Inside each corner of a shower stool's frame, two teak aprons stand at 90 degrees. The joints between aprons and leg need a brace that keeps the corner square when the stool is pushed sideways.

Datum: the upright line where the aprons' inner faces would meet, at mid-height of the shallower apron. Both aprons are 22 thick and extend at least 23.5 above and below the datum; stay within that height so that the brace is hidden. The leg's rounded corner fills the space out to 25.4 from the datum, measured along the diagonal.

The aprons have pilot holes for 4 x 30 countersunk wood screws with 8 mm heads. They are 56 from the datum along each apron, 10 above and 10 below, square to the face and 18 deep. The joint is also glued. It stays damp for hours each day. We fit four to a stool, 8,000 a year.

The brace has to reach both aprons and miss the leg. A teak bar set across the corner does this: 20 mm thick, 40 mm high, with ends mitred at 45 degrees. Its back face is 32.3 mm from the datum on the diagonal, which clears the leg by about 7 mm. Each end gives a glue face about 28 x 40 mm.

The screws must enter square to the aprons, so they run at 45 degrees to the bar. Each head is sunk until 12 mm remains from its top to the apron. The 30 mm screw then goes 18 mm in, to the pilot's depth. The holes are 4.5 mm with a countersink, and a 10 mm counterbore lets the head in.

Two screws, one above the other, at each end resist twisting better than one. The bar is mitred from planed strip and drilled in a jig.

The model, in CadQuery:

```python
"""Corner block. Along x, with mitred ends that point to the frame's corner at the origin."""

from math import radians, sqrt, tan
import cadquery as cq

BLOCK_W, BLOCK_H, BLOCK_REACH = 20, 40, 74
SCREW_HEAD = 8
SCREW_HOLE = 4.5
SCREW_AT, SCREW_GRIP = 56, 12  # from the frame's corner, and block under the head
SCREW_BORE, BORE_LIFT = 10, 0.5  # the counterbore, and its end above the head
SCREW_PITCH = 20  # two in each end of a block, one above the other


def drilled(d, depth):
    """A blind hole down from z = 0, with the drill's point."""
    return (
        cq.Workplane("XZ")
        .polyline([(0, 0), (0, -depth - d / 2 / tan(radians(59))), (d / 2, -depth), (d / 2, 0)])
        .close()
        .revolve(360, (0, 0, 0), (0, 1, 0))
    )


def block_screws():
    """The heads of a corner block's four screws, each square to its apron."""
    ends = [
        cq.Location((SCREW_AT, SCREW_GRIP, 0), (1, 0, 0), -90),
        cq.Location((SCREW_GRIP, SCREW_AT, 0), (0, 1, 0), 90),
    ]
    return [cq.Location((0, 0, way * SCREW_PITCH / 2), (0, 0, 1), 45) * end for end in ends for way in (-1, 1)]


front = BLOCK_REACH / sqrt(2)
back = front - BLOCK_W
block = (
    cq.Workplane("XY")
    .polyline([(-back, back), (back, back), (front, front), (-front, front)])
    .close()
    .extrude(BLOCK_H / 2, both=True)
)

bore = drilled(SCREW_BORE, BLOCK_W).translate((0, 0, BORE_LIFT + BLOCK_W))
shank = cq.Workplane("XY").circle(SCREW_HOLE / 2).extrude(-SCREW_GRIP)
head = (
    cq.Workplane("XZ")
    .polyline([(0, 0), (0, -SCREW_HEAD / 2), (SCREW_HEAD / 2, 0)])
    .close()
    .revolve(360, (0, 0, 0), (0, 1, 0))
)
for screw in block_screws():
    for tool in (bore, shank, head):
        block = block.cut(cq.Workplane(obj=tool.val().moved(screw)))

result = block
```
